When a stair's edge presses the lower run of a small track belt inward between its pulleys, a support behind the belt has to catch it, with up to the robot's full 196 N while the belt slides past at 0.42 m/s. Two round posts of 10 mm, 26 mm apart along the run, stand between side plates 42 mm apart; the tips of the belt's teeth pass 8.5 mm below the posts' centres. In the middle of the belt a V guide stands 1.7 mm higher than the teeth and is 4 mm wide at its crest. From midway between the posts, the pulleys leave 25 mm each way. Grit and water are normal. A robot has four, which makes 80 a year.

The posts already carry the load, so this is a block that threads onto them and needs no screws. Two 10.2 mm holes take the posts, and the side plates hold it between them. It is 41.7 mm wide, 0.3 mm less than their gap: at the full 42 mm, a block slightly over size or swollen by heat would keep the plates off the ends of the posts.

The sole lies 8.2 mm below the posts' centres, 0.3 mm off the teeth, so it touches only when a step pushes the belt in. At each end it rises 3 mm over 7 mm, and the teeth run up a ramp instead of an edge. A tapered groove, 2.2 mm deep, lets the V guide through with 0.8 mm to spare while the belt runs free, and with 0.5 mm once the teeth lie on the sole. A groove of 1.8 mm would leave only 0.1 mm there; a little wear would take that up, and the guide would then rub. Below the post holes the groove leaves a wall of 0.9 mm.

The whole is 44 mm long, inside the room between the pulleys, and its upper corners are rounded to 8 mm. A step's edge can put the 196 N on the tip of a single tooth, which bears on 4.4 mm by about 31 mm beside the groove: 1.4 MPa. Printed ASA would carry that at rest, but it is no bearing plastic. At 0.42 m/s and a friction of 0.3 the belt rubs 25 W into it, and grit wears it away. So the shoe is milled from acetal, not printed, with the sole cut smooth where the belt slides.

The model, in build123d:

```python
"""Flipper shoe, milled from acetal, with the sole cut smooth where the belt slides."""

from math import pi
from build123d import *

PITCH = 12.7
SMALL_TEETH = 23
SMALL_R = SMALL_TEETH * PITCH / 2 / pi
CORD = 0.7
TOOTH_H = 2.3
FLIPPER_RIB = (6, 4, 4)
RIB_PLAY = 0.4
FLIPPER_GAP = 42
SHOE_W = FLIPPER_GAP - 0.3  # the play lets the side plates seat on the posts
POST_D = 10
SHOE_POSTS, SHOE_OFFSET = (50, 76), 35  # along the ground run, and toward it
X = Vector(1, 0, 0)
Z = Vector(0, 0, 1)
DOWN = (Align.CENTER, Align.CENTER, Align.MAX)
CUT = Mode.SUBTRACT


def on(points, way):
    return Locations(*[Plane(origin=p, z_dir=way) for p in points])


def both(half):
    return -half, half


def prism(outline, xs, mode=Mode.ADD):
    """An outline of (y, z) corners, drawn out across x."""
    with BuildSketch(Plane.YZ.offset(min(xs))) as side:
        Polygon(*outline, align=None)
    extrude(side.sketch, abs(xs[1] - xs[0]), dir=X, mode=mode)


def holes(points, way, d, depth):
    with on(points, way):
        Cylinder(d / 2, depth, align=DOWN, mode=CUT)


half, sole = (SHOE_POSTS[1] - SHOE_POSTS[0]) / 2, SMALL_R - CORD - TOOTH_H - 0.3 - SHOE_OFFSET
with BuildPart() as shoe:
    with BuildSketch() as outline:
        Polygon((-half - 9, 8), (-half - 9, 3 - sole), (-half - 2, -sole), (half + 2, -sole), (half + 9, 3 - sole), (half + 9, 8), align=None)
        fillet(outline.vertices().group_by(Axis.Y)[-1], 8)
    extrude(amount=SHOE_W)
    deep, floor = FLIPPER_RIB[2] - TOOTH_H + 0.5, FLIPPER_RIB[1] / 2 + RIB_PLAY  # 0.5 is left under the guide when the teeth lie on the sole
    prism([(y - sole, SHOE_W / 2 + z) for y, z in ((0, -floor - deep), (deep, -floor), (deep, floor), (0, floor + deep))], both(half + 9), CUT)  # for the belt's guide
    holes([(x, 0, SHOE_W) for x in both(half)], Z, POST_D + 0.2, SHOE_W)

result = shoe.part
```
